- Holds a camera head above a small rover's deck.
- Lower end: stands in a foot that grips 23 mm of it. Upper end: takes a fitting that plugs in 30 mm. Both are bonded and made to suit the mast.
- The upper fitting's shoulder must lie 410 mm above the floor of the foot's socket.
- Head: 2.7 kg, taken as acting 128 mm above the mast's upper end.
- Jolts: 53 N sideways at that height.
- Sway: first frequency above 10 Hz, with the foot taken as rigid.
- Camera leads are tied along the outside.
- Indoors; two a year.

Stiffness sets the size here, not strength. A 25 × 2 mm tube has a second moment of area of 9,630 mm⁴. With 387 mm free above the foot it gives about 15 N/mm at the head, and √(14,800 / 2.7) / 2π = 12 Hz. A 20 × 2 mm tube would sway at about 8 Hz and miss the limit.

The jolt bends it by 53 N × 515 mm = 27 N m. Over 770 mm³ that is 35 MPa, far below the yield of 6061-T6.

It is stock tube, sawn square to 410 mm and black anodised. There are no holes: both joints are bonded and the leads are tied on, so nothing weakens the tube where it leaves the foot.

The model, in FreeCAD:

```python
"""Mast."""

import FreeCAD as App
import Part
from FreeCAD import Vector

BEAM_Z = 181
RAIL_H = 30
DECK_T = 2
DECK_Z = BEAM_Z + RAIL_H / 2
DECK_TOP = DECK_Z + DECK_T
MAST_D = 25
MAST_WALL = 2
MAST_TOP = 613
FOOT_T = 5

MAST_Z = DECK_TOP + FOOT_T
d = MAST_D
bore = MAST_D - 2 * MAST_WALL
length = MAST_TOP - MAST_Z

piece = Part.makeCylinder(d / 2, length)
piece = piece.cut(Part.makeCylinder(bore / 2, length + 2, Vector(0, 0, -1)))

result = piece
Part.show(result)
```
